Six small plates in every hard drive, 12,000,000 a year, join the heads' spring foils to the arms. Measured from the arm's 1.8 mm hole, with x towards the head, the arm ends at 2.1 and is 0.8 thick. A second plate may enter the same hole from the other side, and the disk turns 0.6 mm from the arm's face. The foil, 3.7 mm wide, lies on the plate's arm side from x = 2.25 and must be free to bend from x = 5.0. Two piezo elements, 1.5 x 1 x 0.15 mm, sit at (3.4, ±1.15) and turn the foil sideways by a hair. The head is pressed on its disk with 25 mN at x = 10.

The plate must grip the arm, stiffen the foil's root and still let the piezos turn it. Stainless 304, 0.15 mm thick, welds to the foil and leaves 0.45 mm to the disk. At this number it comes from a progressive die, which also draws the boss.

The boss is 1.76 mm across, so it enters the arm's hole with 0.04 of play. Its wall is only 0.075 thick, and a ball pushed through spreads it tight. At 0.25 high, two bosses meet in one arm with 0.3 to spare.

Two notches, open to the sides, take the piezos with 0.05 mm for glue. Between them stays a web 1.2 mm wide, the hinge on which the piezos turn the foil. The head's force bends it with 0.025 × 7.4 = 0.185 N·mm; over 1.2 × 0.15²/6 that is 41 MPa, which 304 carries easily.

The plate ends at x = 5.0, where the foil has to bend.

The part in FreeCAD (millimetres):

```python
"""Mount plate."""

import FreeCAD as App
import Part
from FreeCAD import Vector

SWAGE_D = 1.8
PLATE_T, BOSS_D, BOSS_H = 0.15, SWAGE_D - 0.04, 0.25  # the boss goes in with play, and is then swaged
PLATE = [(-2.1, -1.9), (5, -2), (5, 2), (-2.1, 1.9)]
PLATE_END_RADII = 0.8, 0.2
PLATE_HOLE = (1.9, 0), 0.6
PIEZO_SIZE, PIEZOS = (1.5, 1), [(3.4, -1.15), (3.4, 1.15)]
PIEZO_GAP = 0.05


def upright_edges(shape):
    return [e for e in shape.Edges if abs(e.Vertexes[0].Z - e.Vertexes[-1].Z) > 1e-6]


def piezo_notch(x, y, play):
    """Notch round a piezo, open to the side: the web between the two is the hinge that they turn the beam on."""
    length = PIEZO_SIZE[0] + 2 * play
    width = PIEZO_SIZE[1] + abs(y) + 2 * PIEZO_GAP
    notch = Part.makeBox(length, width, PLATE_T, Vector(x - length / 2, 1.5 * y - width / 2, -PLATE_T))
    return notch.makeFillet(0.05, upright_edges(notch))


points = [Vector(x, y, -PLATE_T) for x, y in PLATE]
plate = Part.Face(Part.makePolygon(points + points[:1])).extrude(Vector(0, 0, PLATE_T))
for end_x, radius in zip((PLATE[0][0], PLATE[1][0]), PLATE_END_RADII):
    corners = [e for e in upright_edges(plate) if abs(e.Vertexes[0].X - end_x) < 1e-6]
    plate = plate.makeFillet(radius, corners)
plate = plate.cut(Part.makeCylinder(PLATE_HOLE[1] / 2, PLATE_T, Vector(*PLATE_HOLE[0], -PLATE_T)))

plate = plate.fuse(Part.makeCylinder(BOSS_D / 2, BOSS_H))
plate = plate.cut(Part.makeCylinder((BOSS_D - PLATE_T) / 2, PLATE_T + BOSS_H, Vector(0, 0, -PLATE_T)))

for x, y in PIEZOS:
    plate = plate.cut(piezo_notch(x, y, PIEZO_GAP))

result = plate.removeSplitter()
Part.show(result)
```
